- Front housing of a small directional microphone. It holds the sound-sensing stack, lets sound in at the front and, for direction, at the side.
- Datum: its front face, z backwards.
- Stack: a diaphragm ring, 9.8 mm outside and 7.2 mm inside, needs a flat, conducting seat over its whole width. From seat to lock ring is 5.1 mm; the stack presses forwards with 17 N.
- The lock ring, 1.8 mm long, and a joint ring entering 3 mm from the rear both have M10.5 x 0.5 threads. The electrical ground passes from the stack's seat to the joint ring.
- A split sleeve of wire cloth, 10.6 mm in diameter and 3.8 mm wide, springs in behind the side openings. A disc of cloth, 7 mm in diameter, goes behind the front ones.
- Holding rings surround the microphone at z = 5 to 8 and 25 to 28; side openings must miss them.
- The rear housing is 12.2 mm in diameter. 20,000 a year.

Ground, fine threads and a flat seat point to turned brass, C360. It is painted outside only, so the seat and thread stay bare.

The case is 12.2 mm in diameter, flush with its neighbour, and 16 mm long. A 10 mm bore ends at the seat, z = 2, and a 7.2 mm bore runs on to a 0.8 mm front wall. Three milled slits, 1.5 mm wide, give about 20 mm2 of opening there.

The thread starts at z = 5, 2 mm past the lock ring, so the tap's lead never stops the ring. It leaves 0.85 mm of wall.

The side ports lie at z = 9.5 to 12.5, behind the front holding ring and the lock ring. Three windows 3 mm wide give 76 mm2, because narrow openings make the air in them ring. One of the three webs between them hides the cloth's split. A recess of 10.6 x 4 mm keeps the cloth in place and leaves 0.8 mm of wall.

CAD program (FreeCAD, mm):

```python
"""Capsule case. Painted outside only: its step, as wide as the diaphragm's ring, and its thread carry the ground."""

import FreeCAD as App
import Part
from FreeCAD import Vector

MIC_D = 12.2
MIC_BORE = 10
CASE_L = 16
END_WALL = 0.8
THREAD_D = 10.5
TAP_LEAD = 2
MOUTH_D = 10.6
SLIT_W, SLITS = 1.5, [(-2.2, 4), (0, 6.5), (2.2, 4)]  # front slits as (y, length)
PORT_W, PORT_X, PORTS = 3, 3.7, 3  # rear sound ports, between the holding rings
RECESS_D = 10.6
RECESS_Z = 9
RECESS_L = 4
ACTIVE_D = 7.2
RING_Z = 2
RING_T = 0.5
FILM_T, AIR_GAP, ELECTRET_T = 0.004, 0.05, 0.025
PLATE_T = 0.7
CUP_DEPTH = 1.7
WAVE_H = 0.5
FILM_Z = RING_Z + RING_T
ELECTRET_Z = FILM_Z + FILM_T + AIR_GAP
PLATE_Z = ELECTRET_Z + ELECTRET_T
SUPPORT_Z = PLATE_Z + PLATE_T
SUPPORT_H = CUP_DEPTH + END_WALL
SLEEVE_Z = SUPPORT_Z + SUPPORT_H
LOCK_Z = SLEEVE_Z + END_WALL + WAVE_H
PORT_Z = RECESS_Z + RECESS_L / 2
CASE_THREAD_Z = round(LOCK_Z - TAP_LEAD)
CASE = [(MIC_D - 0.8, 0), (MIC_D, 0.4), (MIC_D, CASE_L)]

# the inside as (diameter, z), from the mouth down to the end wall
INSIDE = [
    (MOUTH_D, CASE_L),
    (THREAD_D, CASE_L - (MOUTH_D - THREAD_D) / 2),
    (THREAD_D, RECESS_Z + RECESS_L),
    (RECESS_D, RECESS_Z + RECESS_L),
    (RECESS_D, RECESS_Z),
    (THREAD_D, RECESS_Z),
    (THREAD_D, CASE_THREAD_Z),
    (MIC_BORE, CASE_THREAD_Z),
    (MIC_BORE, RING_Z),
    (ACTIVE_D, RING_Z),
    (ACTIVE_D, END_WALL),
]

points = [Vector(0, 0, 0), *[Vector(d / 2, 0, z) for d, z in CASE + INSIDE], Vector(0, 0, END_WALL)]
profile = Part.Face(Part.makePolygon(points + points[:1]))
case = profile.revolve(Vector(0, 0, 0), Vector(0, 0, 1), 360)

for y, length in SLITS:
    r = SLIT_W / 2
    x = length / 2 - r
    slit = Part.Wire([
        Part.LineSegment(Vector(-x, y - r, 0), Vector(x, y - r, 0)).toShape(),
        Part.Arc(Vector(x, y - r, 0), Vector(x + r, y, 0), Vector(x, y + r, 0)).toShape(),
        Part.LineSegment(Vector(x, y + r, 0), Vector(-x, y + r, 0)).toShape(),
        Part.Arc(Vector(-x, y + r, 0), Vector(-x - r, y, 0), Vector(-x, y - r, 0)).toShape(),
    ])
    case = case.cut(Part.Face(slit).extrude(Vector(0, 0, END_WALL)))

port = Part.makeBox(MIC_D, MIC_D, PORT_W, Vector(PORT_X, -MIC_D / 2, PORT_Z - PORT_W / 2))
ports = [port.rotated(Vector(0, 0, 0), Vector(0, 0, 1), i * 360 / PORTS) for i in range(PORTS)]

result = case.cut(ports)
Part.show(result)
```
